A satellite's hydrazine tank is closed at each end by a dome, two for the one tank built a year. Each is welded to the end of a titanium band 874 inside and 894 outside, and must add at least 160 litres. Taking the weld plane as datum, the deck lies 550 beyond it and the pipe needs the last 80. A port with a 19.4 spigot and a 28 flange is welded in on the axis, and eight thin radial vanes are welded to the inner face. The tank is filled to 22 bar and blows down to 6 in orbit.

A hemisphere carries pressure with half the hoop stress of a cylinder of the same wall, and at 440 inside radius it holds 178 litres. With a 4 mm wall the stress at 22 bar is 2.2 × 440 / (2 × 4) = 121 MPa, under half the yield of grade 2 titanium, which also welds readily to the band and stands hydrazine.

The wall's middle lies at radius 442, the same as the middle of the band's wall, so the weld sees little bending from an offset. The dome reaches 444 beyond the weld plane, inside the 470 that the pipe leaves.

For two pieces I would not pay for press dies. The dome is spun hot over a former in two stages, with an anneal between them. Spinning thins the sheet, so the blank is 6 thick, and the outside is then turned down to leave 4. The only opening is a 20 mm hole at the pole, which leaves 0.3 round the port's spigot.

Both faces are true arcs, at radius 440 and 444, and the former is turned to the 440. A dome of 15 straight zones, 46 long, would lie up to 0.6 inside the sphere. At 22 bar the meridian carries half the pressure, 1.1 MPa, and bending at the ridges would add about 1.1 × 46² / 12 × 6 / 4² = 73 MPa. That would make 194 MPa, over half the yield. I ask the vanes' designer to cut their outer edges to the same 440 arc, as edges cut in such straight lengths would stand up to 0.6 off the wall.

The model, in build123d:

```python
"""Tank dome. The origin is at the pole of the inner face; z points into the tank, and the weld plane is at z = 440."""

import math
from build123d import *

TANK_R = 440
TANK_T = 4
PORT_D = 20


def sind(degrees):
    return math.sin(math.radians(degrees))


def cosd(degrees):
    return math.cos(math.radians(degrees))


def dome_arc(radius):
    """Start, middle and end (r, z) of a true arc from the port to the weld plane, about the dome's centre."""
    first = math.degrees(math.asin(PORT_D / 2 / radius))
    return [(radius * sind(a), TANK_R - radius * cosd(a)) for a in (first, (first + 90) / 2, 90)]


outer, inner = dome_arc(TANK_R + TANK_T), dome_arc(TANK_R)

with BuildPart() as dome:
    with BuildSketch(Plane.XZ):
        with BuildLine():
            ThreePointArc(*outer)
            Line(outer[-1], inner[-1])
            ThreePointArc(*reversed(inner))
            Line(inner[0], outer[0])
        make_face()
    revolve(axis=Axis.Z)

result = dome.part
```
